Design the plate that carries the tool on a guided electric cylinder and ties its push rod to two guide rods, so that the tool neither turns nor tilts. The push rod ends in a round collar, 24.8 mm across and 15 mm high, with spanner flats at any angle; from its axis and shoulder, an M12 x 1.5 stud rises 20 mm, and 12 mm guide rods with M6 end threads stand 52 mm to either side, end 4.5 mm up and must align themselves before fixing. With the cylinder retracted, the shoulder stands 19.5 mm above its fixed mounting plate, and can overtravel 2 mm towards it. Tools bolt flat on top with M5 screws on 120 x 30 or 40 x 30 mm, loading the plate with up to 1,500 N along the axis either way and 30 N sideways; it works in dust at 0 to 40 °C, its weight hangs on the motor's brake, room is 156 x 52 mm, and 500 are made a year.

I mill the plate from 6061-T6 flat bar and anodise it. It weighs about 0.31 kg; steel would put 0.9 kg on the brake.

A round seat, 25.5 mm across, takes the collar at any angle. It is only 1.5 mm deep, so a spanner still reaches the flats. The stud then ends 21.5 mm up, so 24 mm of thickness hides it. A 30 mm well takes nut, washer and socket spanner.

The guide rods enter 12.2 mm sockets, 6 mm deep, and M6 screws pass through 6.6 mm holes. This play lets the rods line up before tightening.

Eight M5 threads, 10 mm deep, serve both tool patterns. At 131 x 43 mm, at least 2.5 mm of wall remains outside them.

With 1,500 N on the wide pattern, the 6.5 mm walls beside the well alone see 750 x 60 / (2 x 6.5 x 24² / 6) = 36 N/mm², against a yield of about 240.

Retracted, the plate's underside is 18 mm above the mounting plate, and 16 mm at overtravel. Fingers can be crushed there, and no shape of this plate prevents it: a hand needs a gap of 100 mm, but the stud that holds the plate ends 39.5 mm above the mounting plate. So I ask the machine's designer for a fixed or interlocked guard that keeps fingers and hands out of the gap over the whole stroke. It must be in place before the cylinder runs.

The model, in build123d:

```python
"""Tooling plate, tool side up: z = 0 is its underside, 1.5 mm below the collar's shoulder."""

import math
from build123d import *

EDGE = 0.5  # chamfer of the outer top edges
PITCH = {2.5: 0.45, 3: 0.5, 4: 0.7, 5: 0.8, 6: 1}  # ISO coarse threads
CLEAR = {2.5: 2.9, 3: 3.4, 4: 4.5, 6: 6.6, 12: 12.5}
ROD_PROUD = 4.5
COLLAR_H = 15
STUD_D = 12
CORNER = 3
GUIDE_PITCH = 104
GUIDE_D = 12
GUIDE_SOCKET = 6
GUIDE_SOCKET_D = GUIDE_D + 0.2  # the rods line up with their bushes before they are tightened
TOOL_L, TOOL_W, TOOL_T, TOOL_GAP = 131, 43, 24, 18
TOOL_HOLE_PITCH, TOOL_HOLE_ROWS = 40, 30
TOOL_THREAD_L = 10
WELL_D, GUIDE_CBORE_D = 30, 11
WELL_DEPTH, GUIDE_CBORE_DEPTH = 15.5, 13
COLLAR_SEAT_D, COLLAR_SEAT_DEPTH = 25.5, ROD_PROUD + COLLAR_H - TOOL_GAP  # takes the rod end at any angle


def corners(width, height):
    return [(i * width / 2, j * height / 2) for i, j in ((1, 1), (-1, 1), (-1, -1), (1, -1))]


GUIDES = [(-GUIDE_PITCH / 2, 0), (GUIDE_PITCH / 2, 0)]
TOOL_HOLES = corners(3 * TOOL_HOLE_PITCH, TOOL_HOLE_ROWS) + corners(TOOL_HOLE_PITCH, TOOL_HOLE_ROWS)
UP = (Align.CENTER, Align.CENTER, Align.MIN)


def core_depth(size, thread):
    """A blind hole is drilled three pitches deeper than its thread."""
    return thread + 3 * PITCH[size]


def tapped_hole(size, thread):
    """What drill and tap take out of a face at z = 0."""
    core, depth = (size - PITCH[size]) / 2, core_depth(size, thread)
    point = core * math.tan(math.radians(20))
    with BuildPart(mode=Mode.PRIVATE) as hole:
        with BuildSketch(Plane.XZ):
            Polygon((0, 0), (0, -depth - point), (core, -depth), (core, -thread), (size / 2, -thread), (size / 2, 0), align=None)
        revolve(axis=Axis.Z)
    return hole.part


thread = tapped_hole(5, TOOL_THREAD_L)
with BuildPart() as plate:
    Box(TOOL_L, TOOL_W, TOOL_T, align=UP)
    chamfer(plate.edges().filter_by(Axis.Z), CORNER)
    chamfer(plate.edges().group_by(Axis.Z)[-1], EDGE)
    with Locations((0, 0, TOOL_T)):
        CounterBoreHole(CLEAR[STUD_D] / 2, WELL_D / 2, WELL_DEPTH)
        with Locations(*GUIDES):
            CounterBoreHole(CLEAR[6] / 2, GUIDE_CBORE_D / 2, GUIDE_CBORE_DEPTH)
        with Locations(*TOOL_HOLES):
            add(thread, mode=Mode.SUBTRACT)
    with Locations(*GUIDES):
        Cylinder(GUIDE_SOCKET_D / 2, GUIDE_SOCKET, align=UP, mode=Mode.SUBTRACT)
    Cylinder(COLLAR_SEAT_D / 2, COLLAR_SEAT_DEPTH, align=UP, mode=Mode.SUBTRACT)

result = plate.part
```
